- Job: drives water through a ducted thruster of an underwater vehicle; 80 N at 3,400 rpm from a 1 N m motor. It should push about as well in reverse.
- Hand: left. Seen from the inlet it turns clockwise to push water to the outlet. A right-hand one elsewhere balances its torque.
- Datum: duct's middle plane on the shaft axis, z toward the inlet.
- Duct: 112 mm bore from z −14 to 14.
- Motor: a rotating bell, 49 mm diameter, from z 3 to its closed end at z −26. That end has two M3 threads, 4 mm deep, on an 18 mm circle.
- Fixed base: a 48 mm disc from z 6 to 12, against a 56 mm hub that begins at z 12. Keep grit out of the gap behind the bell.
- Sea water, sand, weed, 300 m depth.
- 24 a year.

Twisted blades on a deep cup would need a costly mould, and 24 a year don't repay one. Sintered PA12 powder gives the shape directly and stands sea water.

The hub is a cup with a 49.5 mm bore that slips over the bell. Its 56 mm outside continues the fixed hub's line. The lip runs on to z 10, over the base's edge, as a labyrinth against grit. Two M3 screws sit deep in the rounded tail on a 6 mm floor; a 10 mm screw then fills the 4 mm thread.

Three blades have an even 70 mm pitch, so they flatten from about 22° at the hub to 12° at the tip. Their section is a symmetrical lens with blunt edges, which works the same both ways. The tips run at 54.5 mm radius, 1.5 mm from the duct.

Each blade carries 27 N about 14 mm out from the hub. On a root some 30 mm wide and 3.6 mm thick that is about 11 MPa, low for PA12.

CAD program (CadQuery, mm):

```python
"""Left propeller."""

from math import atan, cos, pi, sin
import cadquery as cq

CLEAR = {2: 2.4, 2.5: 2.9, 3: 3.4, 4: 4.5, 5: 5.5, 6: 6.6, 8: 9}
LARGE_R = 64
NOZZLE_HALF = 27
NOZZLE_WALL = 8
HUB_R = 28
HUB_Z = (12, 24)
BLADES, TIP_GAP, BLADE_Z = 3, 1.5, -6
BLADE_PITCH = {LARGE_R: 70}  # takes 1 N m or less at 3400 rpm, and pushes about 80 N
BELL_R, BELL_BACK, PROP_SCREW_R = 24.5, -26, 9
TAIL_SEAT = -32


def blade_section(radius, chord, thick, angle):
    """A lens with blunt edges: it pushes as well astern as ahead."""
    plane = cq.Plane(origin=(radius, 0, BLADE_Z), xDir=(0, cos(angle), sin(angle)), normal=(1, 0, 0))
    return (
        cq.Workplane(plane)
        .moveTo(-chord / 2, -0.5)
        .threePointArc((0, -thick / 2), (chord / 2, -0.5))
        .lineTo(chord / 2, 0.5)
        .threePointArc((0, thick / 2), (-chord / 2, 0.5))
        .close()
        .val()
    )


def propeller(r, hand):
    """Three blades of even pitch on a cup that slips over the rotor."""
    tip = r - NOZZLE_WALL - TIP_GAP
    sections = [
        blade_section(radius, chord, thick, hand * atan(BLADE_PITCH[r] / 2 / pi / radius))
        for radius, chord, thick in ((20, 24, 4), ((HUB_R + tip) / 2, 0.62 * r, 3), (tip + 1, 0.66 * r, 2))
    ]
    blade = cq.Workplane(obj=cq.Solid.makeLoft(sections)).intersect(
        cq.Workplane("XY").cylinder(4 * NOZZLE_HALF, tip)
    )

    profile = (
        cq.Sketch()
        .polygon([
            (0, -54),
            (4, -54),
            (HUB_R, BELL_BACK - 14),
            (HUB_R, HUB_Z[0] - 2),
            (0, HUB_Z[0] - 2),
            (0, -54),
        ])
        .vertices(cq.selectors.NearestToPointSelector((HUB_R, BELL_BACK - 14, 0)))
        .fillet(22)
        .reset()
        .vertices(cq.selectors.NearestToPointSelector((4, -54, 0)))
        .fillet(8)
        .reset()
    )
    screw = cq.Workplane("XZ").placeSketch(profile).revolve(360, (0, 0, 0), (0, 1, 0))
    for k in range(BLADES):
        screw = screw.union(blade.rotate((0, 0, 0), (0, 0, 1), 70 + k * 360 / BLADES))

    cup = cq.Workplane("XY", origin=(0, 0, BELL_BACK)).circle(BELL_R + 0.25).extrude(HUB_Z[0] - BELL_BACK)
    screws = cq.Workplane("XY", origin=(0, 0, -56)).pushPoints([(PROP_SCREW_R, 0), (-PROP_SCREW_R, 0)])
    heads = screws.circle(6.4 / 2).extrude(56 + TAIL_SEAT)
    shanks = screws.circle(CLEAR[3] / 2).extrude(57 + BELL_BACK)
    return screw.cut(cup).cut(heads).cut(shanks)


result = propeller(LARGE_R, -1)
```
